Job: hold the brush gear of a 12 V motor and centre the motor's can on the gear housing. Z is the motor's axis, zero at the housing's mouth, positive into the can; brushes lie along Y. Sizes in mm.

- Housing recess: circle of 43.16 with flats 26.36 apart, 1.5 deep. A rubber grommet 12.8 wide fills it beyond Y 20.4.
- Can: circle of 36 inside, flats 25.4 apart, straight from Z 4. Clips and stakes occupy the middle of its flats.
- Commutator: 13 across, with 14.4 hooks from Z 0.15.
- Two brushes: 5 wide, 6 high, 7 long, centred at Z -4.6, each sliding 3 as it wears, with a 6 long spring behind.
- Two brass spring holders, each with a 2.2 screw at X -5.7, Y 13 and its opposite.
- Breaker 2.8×12 at X 10.1; capacitor 2.5×7.2 at X -10.1.

Sparks and up to 28 A. 40,000 a year.

Sparks and 28 A next to plastic call for a flame-retardant grade, so I mould it in PA6-GF30 V0. Everything stands on one 1.5 mm plate that presses into the housing's recess.

Each brush slides between two walls 5.2 mm apart and 6.2 mm high, which gives it 0.1 mm of play per side. They run from Y 7.5, close to the commutator, to Y 20.2, so they guide the brush through its 3 mm of wear and hold the spring too. Their outer ends stay open, so brushes can go in from there after the commutator. A boss beside each pair of walls takes the holder's screw.

On the other face four thin walls, 1.3 mm thick and 6.5 mm high, stand in the corners of the can and centre it without play. They leave the middle of the flats free for clips and stakes.

The central hole is 15.2 mm and clears the hooks. Two shallow nests locate the breaker and the capacitor for gluing.

The model, in CadQuery:

```python
"""Brush carrier. Z counts from the worm's mesh, so the housing's mouth lies at Z 43.85; positive is into the can."""

import math
import cadquery as cq

DRAFT = 1
CORE_DRAFT = 0.6
CAN_START = 45
LAND_H = 1.15
MOUTH = CAN_START - LAND_H
CAN_R = 20
CAN_W = 29.4
CAN_CORNER = 3.2
CAN_T = 2  # the wall is the magnets' yoke: each flat carries half of a pole's flux
CARRIER_R, CARRIER_W, CARRIER_T, CARRIER_HOLE_R = 21.6, 26.4, 1.5, 7.6
PILOT_PRESS, PILOT_H, PILOT_WALL = 0.07, 6.5, 1.3  # the carrier is tight in the housing and in the can, and centres the can without play
CARRIER_FACE = MOUTH - CARRIER_T
BRUSH = (5, 7, 6)
BRUSH_PLAY = 0.1
GUIDE_WALL, GUIDE_Y, GUIDE_H = 1.5, (7.5, 20.2), BRUSH[2] + 2 * BRUSH_PLAY
GUIDE_X = BRUSH[0] / 2 + BRUSH_PLAY + GUIDE_WALL
HOLDER_T = 0.5
HOLDER_Z = CARRIER_FACE - GUIDE_H - HOLDER_T
EAR = (-5.7, 13)
EAR_R = 2.4
EAR_PILOT_D = 1.8
BREAKER = (2.8, 12, 7)
CAPACITOR = (2.5, 7.2, 6.5)
PART_X = 10.1
GROMMET_W = 12.8
GROMMET_Y = 20.4


def lean(height, degrees=DRAFT):
    return abs(height) * math.tan(math.radians(degrees))


def oval(r, width, corner=0, z=0):
    """A circle with two flats: the section of the can."""
    x, y = width / 2, math.sqrt(r**2 - (width / 2) ** 2)
    wire = (
        cq.Workplane("XY", origin=(0, 0, z))
        .moveTo(x, y)
        .threePointArc((0, r), (-x, y))
        .lineTo(-x, -y)
        .threePointArc((0, -r), (x, -y))
        .close()
        .val()
    )
    if corner:
        wire = wire.fillet2D(corner, wire.Vertices())
    return wire


def pilots():
    """Four thin walls on the carrier, which stand in the corners of the can."""
    def section(grow, z):
        return oval(CAN_R - CAN_T + grow, CAN_W - 2 * CAN_T + 2 * grow, CAN_CORNER - CAN_T + max(grow, -1), z)
    top, draft = MOUTH + PILOT_H, lean(PILOT_H, CORE_DRAFT)
    outside = cq.Solid.makeLoft([section(PILOT_PRESS, MOUTH), section(PILOT_PRESS - draft, top)], True)
    inside = cq.Solid.makeLoft([section(-PILOT_WALL, MOUTH), section(draft - PILOT_WALL, top)], True)
    walls = cq.Workplane(obj=outside).cut(cq.Workplane(obj=inside))
    for window in ((14, 2 * CAN_R), (CAN_W, 17)):
        walls = walls.cut(
            cq.Workplane("XY", origin=(0, 0, MOUTH)).rect(*window).extrude(PILOT_H, taper=-CORE_DRAFT)
        )
    return walls


ears = [(way * EAR[0], way * EAR[1]) for way in (1, -1)]

carrier = (
    cq.Workplane("XY")
    .add(oval(CARRIER_R, CARRIER_W, 1, CARRIER_FACE))
    .toPending()
    .extrude(CARRIER_T)
    .faces("<Z")
    .edges()
    .chamfer(0.3)
)
carrier = carrier.cut(
    cq.Workplane("XY", origin=(0, GROMMET_Y, CARRIER_FACE))
    .box(GROMMET_W, 10, CARRIER_T, centered=(True, False, False))
)

# nests for breaker and capacitor
for x, part in ((PART_X, BREAKER), (-PART_X, CAPACITOR)):
    carrier = carrier.union(
        cq.Workplane("XY", origin=(x, 0, CARRIER_FACE))
        .rect(part[0] + 2.2, part[1] + 2.2)
        .rect(part[0] + 0.2, part[1] + 0.2)
        .extrude(-2.5)
    )

# two walls guide each brush
carrier = carrier.union(
    cq.Workplane("XY", origin=(0, 0, CARRIER_FACE))
    .rarray(2 * GUIDE_X - GUIDE_WALL, sum(GUIDE_Y), 2, 2)
    .rect(GUIDE_WALL, GUIDE_Y[1] - GUIDE_Y[0])
    .extrude(-GUIDE_H, taper=CORE_DRAFT)
)

# a boss for each holder, joined to the wall
boss = cq.Solid.makeCone(EAR_R - lean(GUIDE_H, CORE_DRAFT), EAR_R, GUIDE_H)
for x, y in ears:
    carrier = carrier.union(cq.Workplane(obj=boss.translate(cq.Vector(x, y, CARRIER_FACE - GUIDE_H))))

carrier = carrier.union(pilots())
carrier = carrier.cut(
    cq.Workplane("XY", origin=(0, 0, HOLDER_Z))
    .pushPoints(ears)
    .circle(EAR_PILOT_D / 2)
    .extrude(MOUTH - HOLDER_Z)
)
carrier = carrier.cut(cq.Workplane("XY", origin=(0, 0, MOUTH)).cylinder(10, CARRIER_HOLE_R))

result = carrier
```
